Design the cover that closes the top of a drone's head round its laser scanner. It comes off for access to the scanner. 100 a year.

The datum is the point where the scanner's axis meets the roof's outer surface; z runs out along that axis, y down the roof to the rear. The roof is an arch of 95 mm radius across the 84 mm wide body, straight along y. The scanner's collar is 49 mm across and ends at z = 1 mm; its dome, 45 mm across, stands above and must see freely to all sides. The scanner's body under the collar is 65 mm square, and its top lies at z = -8 mm.

The head's wall ends 1.5 mm under the roof's surface, following the same arch. Inside it stand four bosses with pilots for 2.2 mm screws, at x = 36.2 mm to each side and y = -10 and 16 mm, with their tops at z = -10.2 mm. The only loads are handling and the draught of the rotors.

The lid is a curved skin 1.5 mm thick that continues the head's outline and rests on its wall. Sintered PA12 makes the arch, the pads and the ring in one piece, and matches a sintered head in finish.

The hole is 49.6 mm across, which leaves the collar 0.3 mm all round. A low ring of 27.5 mm radius stiffens the hole's edge. Its top is level with the collar's, 1 mm over the crown of the arch and about 5 mm over the roof at the ring's sides, so it stays under the dome's view.

At the screws the arch has dropped by about 7 mm. Flat seats at z = -7.6 mm are sunk there so that the heads bear squarely on a sloping surface. Under each, a pad 2.6 mm thick reaches down to the boss, and tightening the screw doesn't bend the skin. The outer edge is rounded by 1 mm.

The model, in FreeCAD:

```python
"""Head lid, in the drone's upright frame: z up, y to the rear. ROOF is the brief's datum, 12.4 behind the origin and 90.45 above it, with its z leaning 30 degrees to the rear."""

import math
import FreeCAD as App
import Part
from FreeCAD import Vector

X, Z = Vector(1, 0, 0), Vector(0, 0, 1)
CLEAR_2 = 2.4
BODY_W, CROWN_R, FACET_R, BODY_CORNER, SKIN = 84, 200, 230, 15, 1.5
NECK_Z = 46
FACET_BLEND, LID_EDGE, BEZEL = 8, 1, (27.5, 1)  # bezel: radius and height of the ring round the dome
LIDAR_TILT, BROW, ROOF_R = 30, (-19.2, 108.7), 95  # brow: the edge between the front facet and the arched, sloping top
TILTED = App.Placement(Vector(0, *BROW), App.Rotation(X, -LIDAR_TILT))
ROOF = TILTED * App.Placement(Vector(0, 36.5, 0), App.Rotation())  # on the top face, on the lidar's axis
LID_SEAT, LID_PAD, LID_SCREWS = -7.6, 2.6, [(x, y) for x in (-36.2, 36.2) for y in (-10, 16)]
DOME_R = 22.5


def turned(angle):
    return App.Rotation(Z, angle)


def placed(shape, placement):
    return shape.transformed(placement.toMatrix())


def revolved(points):
    """A solid of revolution about z, from (radius, z) points."""
    corners = [Vector(0, r, z) for r, z in points]
    return Part.Face(Part.makePolygon(corners + corners[:1])).revolve(Vector(0, 0, 0), Z, 360)


def body_section():
    """A square with crowned sides and round corners."""
    offset = CROWN_R - BODY_W / 2  # from the axis to the centre of a crown
    reach = CROWN_R - BODY_CORNER
    c = (math.sqrt(2 * reach**2 - offset**2) - offset) / 2  # the corner's centre is at (c, c)
    a = (c + offset) * CROWN_R / reach - offset
    b = c * CROWN_R / reach
    m = c + BODY_CORNER / math.sqrt(2)
    edges = []
    for k in range(4):
        points = [(a, -b), (BODY_W / 2, 0), (a, b), (m, m), (b, a)]
        p = [turned(90 * k).multVec(Vector(x, y, 0)) for x, y in points]
        edges.append(Part.Arc(p[0], p[1], p[2]).toShape())
        edges.append(Part.Arc(p[2], p[3], p[4]).toShape())
    return Part.Face(Part.Wire(edges))


def column(low, high):
    return body_section().translated(Vector(0, 0, low)).extrude(Vector(0, 0, high - low))


def under_roof(inset):
    solid = Part.makeCylinder(ROOF_R - inset, 400, Vector(0, 0, -200))
    along_y = App.Rotation(X, -90) * turned(90)
    return placed(solid, ROOF * App.Placement(Vector(0, 0, -ROOF_R), along_y))


def cylinder_face(shape, radius):
    return [f for f in shape.Faces if isinstance(f.Surface, Part.Cylinder) and abs(f.Surface.Radius - radius) < 1e-4][0]


def head_body():
    """The fuselage over the neck: a crowned facet in front, and an arched top that slopes to the rear."""
    front = Part.makeCylinder(FACET_R, 300, Vector(0, 0, -150))
    front = placed(front, TILTED * App.Placement(Vector(0, FACET_R, 0), turned(90)))
    solid = column(NECK_Z, 130).common(front)
    facet = cylinder_face(solid, FACET_R)
    solid = solid.makeFillet(FACET_BLEND, [e for e in facet.Edges if e.CenterOfMass.z < 129])
    return solid.common(under_roof(0))


lid = head_body()
lid = lid.makeFillet(LID_EDGE, cylinder_face(lid, ROOF_R).Edges)

bezel = revolved([(0, -8), (BEZEL[0] + 1, -8), (BEZEL[0], -LID_EDGE), (BEZEL[0] - LID_EDGE, 0), (0, 0)])
lid = lid.fuse(placed(bezel, ROOF * App.Placement(Vector(0, 0, BEZEL[1]), App.Rotation())))
lid = lid.cut(under_roof(SKIN))

pads, seats, holes = [], [], []
for x, y in LID_SCREWS:
    outward = 0 if x > 0 else 180  # keeps the cylinders' seams off the open parts of their walls
    at = ROOF * App.Placement(Vector(x, y, LID_SEAT), turned(outward))
    across = ROOF * App.Placement(Vector(x, y, LID_SEAT), turned(90))
    pads.append(placed(Part.makeCylinder(2.9, LID_PAD, Vector(0, 0, -LID_PAD)), across))
    seats.append(placed(Part.makeCylinder(2.3, 5), at))
    holes.append(placed(Part.makeCylinder(CLEAR_2 / 2, 10, Vector(0, 0, -5)), at))
lid = lid.fuse(pads)
lid = lid.cut(seats)
lid = lid.cut(holes)

lid = lid.cut(placed(Part.makeCylinder(DOME_R + 2.3, 20, Vector(0, 0, -10)), ROOF))

result = lid.removeSplitter()
Part.show(result)
```
